In a strain wave reducer, this internal gear turns with the output and carries 33 N m at starts and stops. Zero height is the top face of the bearing ring that it stands on; sizes in mm.
1. Bearing ring: 59 outside, bore 47 and 6.5 deep, twenty M3 threads on a 54 circle from 0°. Centre on the bore.
2. Above, from 6.5, an aluminium disc with a 60 recess, 2 deep, centres on this gear. M3 screws run through disc and gear into the ring. A 2.5 dowel in the disc, on the 54 circle at 225°, reaches 2.8 down. An O-ring in the disc, in a groove from 45 to 47, bears on this gear.
3. Mating gear: 100 teeth, module 0.4, 20°, from -2.5 to 6. At height 2 it has shift 4.5 and tips 43.7, and is sprung 0.4 out on one axis and 0.4 in on the other. Both grow upward and shrink downward by 0.021 a mm, and its teeth are tapered to bear on straight gaps. Their tips stay at 43.7 below height 2, and above it draw in by 0.03 a mm on the radius.
4. Output moves two teeth per input turn, in the input's sense.
5. Both faces hold grease. Make 1,500 a year.

Two teeth per turn in the input's sense means 102 teeth. At height 2, tips at 43.6 give 0.45 of engagement where the other gear is sprung out, and 0.35 of clearance where it is drawn in; at the spigot's end that clearance is 0.27. Roots at 44.65 leave 0.075 over its tips.

The gear is turned from 42CrMo4 hollow bar, already at 30 to 36 HRC, then broached, so every gap runs straight through. The seating face is ground and the piece blackened. Tips are eased by 0.04 so that a loaded tooth enters free, and the tooth ends are chamfered to find the mesh.

A spigot 2 deep centres the gear in the 47 bore and lengthens the toothed face to 8.5, of which 8 meets the other gear. It keeps 1.17 of wall behind the roots. The outside fits the disc's 60 recess. All twenty screw holes are 3.4. A shallow groove in the lower face takes an O-ring; the upper face stays flat.

CAD program (build123d, mm):

```python
"""Circular spline.  The teeth's ends are chamfered, to find the mesh on the bent flexspline."""

import math
from build123d import *

LEAD = 0.3
SLIP = 0.01  # a spigot is h6 in its recess: it is drawn in the middle of that band
LOAD_PCD = 54
LOAD_PLACES = 20
SCREW_HOLE = 3.4
OUTPUT_ANGLE = 3.5
DOWEL_ANGLE = 225
DOWEL_HOLE = 2.6
INNER_SEAT = 47
MODULE, PRESSURE_ANGLE, SHIFT = 0.4, 20, 4.5
SPLINE_TEETH = 102
FIRST_GAP = 180 / SPLINE_TEETH - OUTPUT_ANGLE  # of the circular spline, from its first screw hole
SPLINE_TIP_D, SPLINE_ROOT_D = 43.6, 44.65  # on the short axis the flexspline's tips pass inside these
TIP_RELIEF, TIP_RELIEF_H = 0.04, 0.08  # the circular spline's tips are eased, so that a loaded tooth enters free
SPLINE_D, SPLINE_H = 60, 6.5
SPIGOT_H, SPLINE_BORE = 2, 43.4  # the second is where a gap's outline closes, inside the 43.6 bore
SPIGOT_GROOVE = (47.2, 49.2, 0.5)


def polar(radius, angle):
    return radius * math.cos(math.radians(angle)), radius * math.sin(math.radians(angle))


def circle_of(pcd, count, start=0):
    return [polar(pcd / 2, start + k * 360 / count) for k in range(count)]


SPLINE_POINTS = circle_of(LOAD_PCD, LOAD_PLACES)
LOAD_DOWEL = polar(LOAD_PCD / 2, DOWEL_ANGLE)


def half_section(*corners):
    """The half section of a round piece from (diameter, z) corners; a third number chamfers that corner."""
    with BuildSketch(Plane.XZ) as section:
        Polygon(*[(c[0] / 2, c[1]) for c in corners], align=None)
        for d, z, size in [c for c in corners if len(c) > 2]:
            chamfer(section.vertices().sort_by_distance((d / 2, z, 0))[0], size)
    return section.sketch


def face_groove(groove, z, way):
    inner, outer, depth = groove
    return half_section((inner, z), (outer, z), (outer, z + way * depth), (inner, z + way * depth))


def flank_angle(d, teeth, shift):
    """Half the angle that a flexspline's tooth, or a circular spline's gap, spans at diameter d."""
    alpha = math.radians(PRESSURE_ANGLE)
    there = math.acos(MODULE * teeth * math.cos(alpha) / d)
    involute = lambda a: math.tan(a) - a
    return math.degrees((math.pi / 2 + 2 * shift * math.tan(alpha)) / teeth + involute(alpha) - involute(there))


def spline_flank():
    """One side of a gap in the circular spline as (radius, angle): the eased tip, then the involute's start, middle and end."""
    start = SPLINE_TIP_D + 2 * TIP_RELIEF_H
    flank = [(d / 2, flank_angle(d, SPLINE_TEETH, SHIFT)) for d in (SPLINE_TIP_D, start, (start + SPLINE_ROOT_D) / 2, SPLINE_ROOT_D)]
    return [(SPLINE_TIP_D / 2, flank[0][1] + math.degrees(2 * TIP_RELIEF / SPLINE_TIP_D)), *flank[1:]]


with BuildLine() as gap:
    left, right = [[polar(r, side * a) for r, a in spline_flank()] for side in (1, -1)]
    Polyline(left[1], left[0], (SPLINE_BORE / 2, 0), right[0], right[1])
    ThreePointArc(*left[1:])
    ThreePointArc(*right[1:])
    Line(left[-1], right[-1])
with BuildPart() as spline:
    revolve(half_section(
        (SPLINE_TIP_D, -SPIGOT_H, LEAD), (INNER_SEAT - SLIP, -SPIGOT_H, LEAD), (INNER_SEAT - SLIP, 0),
        (SPLINE_D - SLIP, 0, LEAD), (SPLINE_D - SLIP, SPLINE_H, LEAD), (SPLINE_TIP_D, SPLINE_H, LEAD)), Axis.Z)
    revolve(face_groove(SPIGOT_GROOVE, 0, 1), Axis.Z, mode=Mode.SUBTRACT)
    with BuildSketch(Plane.XY.offset(-SPIGOT_H)):
        with PolarLocations(0, SPLINE_TEETH, FIRST_GAP):
            add(Face(gap.wire()))
    extrude(amount=SPIGOT_H + SPLINE_H, mode=Mode.SUBTRACT)
    with Locations(*SPLINE_POINTS):
        Hole(SCREW_HOLE / 2)
    with Locations(LOAD_DOWEL):
        Hole(DOWEL_HOLE / 2)

result = spline.part
```
